The date wheels of a stamp sit in a frame that needs a housing, made as two equal halves that meet on the middle plane. The housing also hangs the whole date unit on the die holder. All positions are from the die's axle; "behind" is away from the print.

- Frame: 30 mm wide, 15.8 deep, from 2.8 before the axle to 23.9 behind, where its two long edges are rounded to 6.7. Its gate, on the front, 14.1 to one side and level with the axle, leaves a stub that needs room 2.2 across and 0.7 high. A neck 7.2 deep goes on toward the print.
- Four wheels, 1.4 thick and 21.6 across, turn on a shaft 13.3 behind, at 4.1 and 12.3 left and right. Fingers must reach their rims.
- The 4 mm axle passes through. The unit must shift 0.3 mm either way on it.
- Four 2.2 mm screws at 19.1 left and right, 6.2 front and rear: heads 8.4 behind, springs of 4 N pressing from 6.4 behind.
- The holder's cheeks begin 21.5 left and right. The underside of its plate is 4.9 before the axle. From there the screws' bosses, which begin 16.85 left and right, and two ribs, which begin 10 front and rear, reach to 1.9 behind.
- Nothing may reach 27 mm from the axle.
- Number needed: 200,000 halves a year.

Two equal halves need only one mould, in ABS, parted where they meet. It needs a slide at either side for the ears' forks, since a prong stands before and behind each gap along the draw. The walls are 1.4 mm, and the outside is 33.4 mm wide and 19 mm deep for the pair. The wheels' rims then stand 1.3 mm proud at front and rear, in slits about 2 mm wide that run round to the back.

Each half has two forked ears, 2 mm thick, which fill the space between screw heads and springs. The springs hold the ears against the heads, so turning the screws shifts the date unit. Paper pushes it the same way, and it can't give.

The forks open sideways. Their flanks therefore hold the halves together front to rear, and no further fastening is needed. A rib stiffens each ear.

A lip at the top closes over the frame's shoulder and keeps it in. The axle's opening is a slot, 4.2 x 4.8 mm, which allows the 0.3 mm either way.

CAD program (CadQuery, mm):

```python
"""Band cover. One half of the cover; two meet on the middle plane."""

import math
import cadquery as cq

DRAFT, PLAY, SNUG = 0.6, 0.2, 0.1  # draft in degrees; play where pieces run, and where they only seat
TEXT_T = 2.3
FILM = 0.1  # the adhesive film under the text plate
FACE_Z = 9.5
AXLE_D = 4
HOLDER_Z = FACE_Z - TEXT_T - FILM
CHEEK_X = 21.5
RIB_T = 1.2
COVER_X, COVER_Y, COVER_TOP, COVER_Z, COVER_R, COVER_WALL, SLIT_TOP = 16.7, 9.5, 4.3, -25.3, 7.5, 1.4, -5.8
WHEEL_Z = -13.3
WHEEL_R = 10.8
WHEEL_T = 1.4
WHEEL_PITCH = 8.2
FRAME_X = (13.2, 15)
FRAME_Y = 7.9
KNEE_Y = 3.6
GATE_X, GATE_Z, POCKET_D, POCKET_Y = sum(FRAME_X) / 2, 0, 2.2, FRAME_Y + 0.7  # a pocket in the cover clears the frame's gate
DATE_X = 1.5 * WHEEL_PITCH
BOSS_X = 19.1
BOSS_Y = 6.2
BOSS_R = 2.25
FORK_Z = (-8.4, -6.4)
SMALL_SCREW_D = 2.2
LEVEL = 0.3


def block(x, y, z):
    """A box between two limits along each axis."""
    return (
        cq.Workplane("XY")
        .box(x[1] - x[0], y[1] - y[0], z[1] - z[0], centered=False)
        .translate((x[0], y[0], z[0]))
    )


def lean(depth):
    return depth * math.tan(math.radians(DRAFT))


def cover_form(inset):
    bottom = COVER_Z + inset
    form = (
        cq.Workplane("XZ")
        .center(0, (bottom + HOLDER_Z) / 2)
        .rect(2 * (COVER_X - inset), HOLDER_Z - bottom)
        .extrude(COVER_Y - inset, taper=DRAFT)
        .faces("<Y")
        .edges("<Z")
        .fillet(COVER_R - inset)
    )
    if not inset:
        form = (
            form.edges()
            .filter(lambda e: abs(e.Center().x) > COVER_X - PLAY and e.Center().y < -PLAY and e.Center().z < COVER_TOP)
            .chamfer(1)
        )
    return form.cut(block((-2 * COVER_X, 2 * COVER_X), (-2 * COVER_Y, COVER_Y), (COVER_TOP, 2 * HOLDER_Z)))


cover = cover_form(0)

# a forked ear for a screw, with its rib, and a lip over the frame's shoulder
ear = block((FRAME_X[1], BOSS_X + BOSS_R - SNUG), (-BOSS_Y - BOSS_R - PLAY, -BOSS_Y + BOSS_R + RIB_T), FORK_Z)
fork = block(
    (BOSS_X - SMALL_SCREW_D / 2 - SNUG, BOSS_X + 2 * BOSS_R),
    (-BOSS_Y - SMALL_SCREW_D / 2 - SNUG, -BOSS_Y + SMALL_SCREW_D / 2 + SNUG),
    FORK_Z,
).edges("|Z").fillet(1.1)
rib = block((FRAME_X[1], BOSS_X + 0.8), (-BOSS_Y + BOSS_R, -BOSS_Y + BOSS_R + RIB_T), (WHEEL_Z - 3, FORK_Z[0]))
lip = block((FRAME_X[0], COVER_X - 1), (1 - COVER_Y, -KNEE_Y - PLAY), (COVER_TOP - COVER_WALL, COVER_TOP))
cover = cover.union(ear).cut(fork).union(rib).cut(cover_form(COVER_WALL)).union(lip)

for x in (WHEEL_PITCH / 2, DATE_X):
    half = WHEEL_T / 2 + PLAY + lean(COVER_Y)
    slit = (
        cq.Workplane("ZX", origin=(0, -COVER_Y, 0))
        .center((2 * COVER_Z + SLIT_TOP) / 2, x)
        .rect(SLIT_TOP - 2 * COVER_Z, 2 * half)
        .extrude(COVER_Y - 2, taper=DRAFT)
    )
    wheel = (
        cq.Workplane("YZ", origin=(x - WHEEL_T / 2 - PLAY, 0, WHEEL_Z))
        .circle(WHEEL_R + PLAY)
        .extrude(WHEEL_T + 2 * PLAY)
    )
    cover = cover.cut(slit).cut(wheel)

# The band unit slides on the axle when it is levelled.
axle_slot = cq.Workplane("YZ").slot2D(2 * LEVEL + AXLE_D + PLAY, AXLE_D + PLAY, 90).extrude(CHEEK_X)
cover = cover.cut(axle_slot)

# room for the vestige of the frame's gate
pocket = (
    cq.Workplane("XZ", origin=(GATE_X, -FRAME_Y, GATE_Z))
    .circle(POCKET_D / 2)
    .extrude(POCKET_Y - FRAME_Y)
)
cover = cover.cut(pocket)

cover = cover.intersect(block((0, 2 * CHEEK_X), (-2 * COVER_Y, COVER_Y), (2 * COVER_Z, 2 * COVER_TOP)))
result = cover.mirror("YZ", union=True)
```
